- Pivot between a push rod and a lever in the fork lift of a pallet-carrying truck.
- The rod's eye is 40 mm wide, with a plain bush of 25 mm bore. Its lining takes 70 MPa while moving and needs grease in service.
- The lever straddles the eye with two 15 mm plates, bored 25 mm, 1 mm clear on each side: 72 mm over the outer faces.
- One outer face has an M6 thread 21.5 mm from the pivot axis, for securing the part. A grease gun reaches only the opposite end.
- Load: 43 kN at rated payload, 65 kN when the relief valve opens, along the rod. Swing: up to 65° each lift.
- It must go in and out by hand.
- Yearly need: 4,800.

At 43 kN the bush sees 43,000 / (25 × 40) = 43 MPa, within its 70. Bending is the harder case. Half of 65 kN acts over 18.5 mm between the middle of a plate and that of half the bush: 32,500 × 18.5 / 1,525 = 394 MPa, and up to a quarter more where the grease hole crosses the pin. That calls for 42CrMo4, turned, hardened, ground, and hard chromed for the greased bush.

The pin is 83 mm long and 0.05 mm under 25, with a lead-in at each end, so it slides in by hand. A slot just outside one plate takes a screwed keeper plate, which stops the pin both sliding and turning.

Grease enters through an M6 thread in the other end, runs along a 5 mm bore and leaves by a 3 mm cross hole in the middle of the bush. The keeper also fixes which way that hole points.

The part in CadQuery (millimetres):

```python
"""Rod pin. Its nipple is at the plain end, where the fork has room for it."""

from math import radians, tan
import cadquery as cq

RIB_T = 40
LINK_T = 15
SIDE_PLAY = 1
PIVOT_D = 25
GREASE_WAY = 5
GREASE_THREAD = (6, 9)
GREASE_HOLE = 3
PIN_D = 20
PIN_PLAY = 0.05
PIN_STUB = 9
PIN_FLAT = 6
KEEPER = (20, 22, 4)


LINK_INSIDE = RIB_T / 2 + SIDE_PLAY
LINK_GRIP = 2 * (LINK_INSIDE + LINK_T)


def pin_blank(d, start, end):
    """With a lead-in at each end."""
    r = (d - PIN_PLAY) / 2
    return turned([(0, start), (r - 0.8, start), (r, start + 2), (r, end - 2), (r - 0.8, end), (0, end)])


ROD_WAYS = [(LINK_GRIP + 2, LINK_GRIP / 2)]


def turned(profile):
    """A half section (radius, z), to be revolved about Z."""
    return cq.Workplane("XZ").polyline(profile).close().revolve(360, (0, 0, 0), (0, 1, 0))


d = PIVOT_D
grip = LINK_GRIP
ways = ROD_WAYS

piece = pin_blank(d, -PIN_STUB, grip + 2)

flat = PIN_FLAT + (d - PIN_D) / 2
piece = piece.cut(
    cq.Workplane("XY", origin=(flat, 0, 0.2 - KEEPER[2] - 0.4))
    .box(d - flat, 2 * d, KEEPER[2] + 0.4, centered=(False, True, False))
)

for mouth, bush in ways:
    (tapped, long), r, deep, inward = GREASE_THREAD, GREASE_WAY / 2, abs(bush - mouth) + GREASE_HOLE, 1 if bush > mouth else -1
    section = [(0, 0), (tapped / 2, 0), (tapped / 2, long), (r, long), (r, deep), (0, deep + r / tan(radians(59)))]
    piece = piece.cut(turned([(x, mouth + inward * z) for x, z in section]))
    piece = piece.cut(cq.Workplane("XZ", origin=(0, 0, bush)).circle(GREASE_HOLE / 2).extrude(d, both=True))

result = piece
```
